On a hand-operated needle valve, the stem must be kept from unscrewing completely, and the nut that holds the valve to its panel must be locked. From that nut's outer face, the valve's M12 × 1 nose stands out 5.8 mm; inside it, the stem's 8 mm shoulder is at 5.5 mm when shut and must stop after 3 mm of travel, while its 5.9 mm spindle continues to a 29 mm knob whose underside is at 12 mm. A user may turn the knob against the stop with 1 N·m, about 600 N along the stem; 800 are needed a year, for laboratory air.

One cap on the protruding thread can do both jobs: tightened against the panel nut it is a lock nut, and its closed end is the stop.

The shoulder starts at 5.5 mm and travels 3 mm, so the inner end face lies 8.5 mm deep. The end wall is 2 mm thick, which makes the cap 10.5 mm high and leaves 1.5 mm under the shut knob. A 6.2 mm hole lets the spindle turn freely. The ring left under the 8 mm shoulder has an area of 20 mm², so 600 N presses with 30 MPa, low for stainless.

The M12 × 1 thread is 6.5 mm deep, longer than the nose, so the cap seats on the nut before the thread runs out. Beyond it, an 11 mm bore gives the shoulder room.

I turn it from 16 mm hexagon bar in 303, which cuts cleanly. The bar's flats take the spanner and leave 2 mm of wall outside the thread.

The model, in build123d:

```python
"""Valve cap. Locks the panel nut and stops the stem when the valve is fully open"""

from build123d import *

CUT = Mode.SUBTRACT
SPINDLE_D = 6
NOSE_D = 12
CAP_HEX = 16
CAP_TAP = 6.5
CAP_ROOM = 8.5
CAP_H = 10.5


def turned(steps, plane=Plane.XY, mode=Mode.ADD):
    """A solid of revolution about the plane's normal, from (diameter, height) pairs."""
    with BuildSketch(Plane(plane.location * Plane.XZ.location)) as section:
        Polygon((0, steps[0][1]), *[(d / 2, z) for d, z in steps if d], (0, steps[-1][1]), align=None)
    revolve(section.sketch, Axis(plane.origin, plane.z_dir), mode=mode)


def rod(d, start, end, mode=Mode.ADD):
    turned([(d, start), (d, end)], mode=mode)


def hexagon(flats, start, end):
    with BuildSketch(Plane.XY.offset(start)) as section:
        RegularPolygon(flats / 2, 6, major_radius=False)
    extrude(section.sketch, end - start)


with BuildPart() as cap:
    hexagon(CAP_HEX, 0, CAP_H)
    turned([(NOSE_D, 0), (NOSE_D, CAP_TAP), (NOSE_D - 1, CAP_TAP), (NOSE_D - 1, CAP_ROOM)], mode=CUT)
    rod(SPINDLE_D + 0.2, 0, CAP_H, CUT)

result = cap.part
```
